One side of a leg exerciser's frame needs an outer, cranked member that telescopes over a 16 mm slide to suit the thigh's length. Take the corner of its crank as datum: the upper leg rises at 48° to the line of the main run and ends 27 mm away at a welded pivot plug with a 20 mm collar, whose spigot is turned to suit; down the main run, a link's stud is welded to the inner side at 96 and pushes or pulls with 250 N, and an M6 clamp screw enters from the outer side at 223, through a tapped boss welded on there, with an M3 stop screw from the lower side. The slide's end travels from 208 up to 58, and its own bend comes as near as 286. Some 380 N presses along the frame, disinfectant is used on it daily, and 300 are built a year.

I bend it from 20 × 1.8 mm tube in 304, to match the collar and to weld and polish well. A 40 mm bend radius, twice the diameter, takes up 18 of the 27 mm and leaves a straight end for the plug.

The main run ends at 270. That keeps 62 mm of overlap when the slide is right out, and 16 mm to the slide's bend when it is in.

The drawn bore of 16.4 would pass the slide, but the welds for stud and clamp boss pull the wall in. So it is reamed to 16.5 over the last 190 mm, past both. The stud sits on the outside and leaves the bore free. Even if 250 N acted square to the tube there, about 24 N·m would give 57 MPa. The plug's pivot is 42 mm from the corner and so 31 mm off the main run's line, where the 380 N adds at most 12 N·m, or 28 MPa, and 4 MPa of direct compression. That makes 89 MPa in all, against a yield of some 205 for 304. At 223 there is a 6.6 mm hole for the clamp screw and a 3 mm one for the stop.

The model, in FreeCAD:

```python
"""Near hip tube. X runs down the tube from its bend, Z outward."""

import math
import FreeCAD as App
import Part
from FreeCAD import Vector


def sin(a):
    return math.sin(math.radians(a))


def cos(a):
    return math.cos(math.radians(a))


def polar(length, angle):
    return Vector(length * cos(angle), length * sin(angle), 0)


UPPER_LEG = 42
UPPER_BEND = 48
TUBE_D = 20
TUBE_WALL = 1.8
TUBE_BORE, HIP_BORE_L = 16.5, 190  # reamed after welding, past the welds of stud and clamp boss
SLIDE_STOP_D = 3
HIP_TUBE_END = 270
HIP_CLAMP_AT = 223
EYE_COLLAR = 15


def ring(at, way, d, wall):
    outer = Part.Face(Part.Wire(Part.makeCircle(d / 2, at, way)))
    inner = Part.Face(Part.Wire(Part.makeCircle(d / 2 - wall, at, way)))
    return outer.cut(inner).Faces[0]


def bent_tube(points, radius, d, wall):
    start, corner, end = points
    way_in = (corner - start).normalize()
    way_out = (end - corner).normalize()
    axis = way_in.cross(way_out).normalize()
    turn = way_in.getAngle(way_out)
    setback = radius * math.tan(turn / 2)
    bend_start = corner - way_in * setback
    bend_end = corner + way_out * setback
    center = bend_start + axis.cross(way_in) * radius

    leg_in = ring(start, way_in, d, wall).extrude(bend_start - start)
    bend = ring(bend_start, way_in, d, wall).revolve(center, axis, math.degrees(turn))
    leg_out = ring(bend_end, way_out, d, wall).extrude(end - bend_end)
    return leg_in.multiFuse([bend, leg_out]).removeSplitter()


def bore(at, way, d, depth):
    return Part.makeCylinder(d / 2, depth, Vector(*at), Vector(*way))


CLEAR = {3: 3.4, 4: 4.5, 5: 5.5, 6: 6.6}
HIP_TUBE_PATH = [polar(EYE_COLLAR - UPPER_LEG, -UPPER_BEND), Vector(0, 0, 0), Vector(HIP_TUBE_END, 0, 0)]

tube = bent_tube(HIP_TUBE_PATH, 2 * TUBE_D, TUBE_D, TUBE_WALL)
tube = tube.cut(bore((HIP_TUBE_END, 0, 0), (-1, 0, 0), TUBE_BORE, HIP_BORE_L))
tube = tube.cut(bore((HIP_CLAMP_AT, 0, 0), (0, -1, 0), SLIDE_STOP_D, TUBE_D))
tube = tube.cut(bore((HIP_CLAMP_AT, 0, 0), (0, 0, 1), CLEAR[6], TUBE_D))

result = tube
Part.show(result)
```
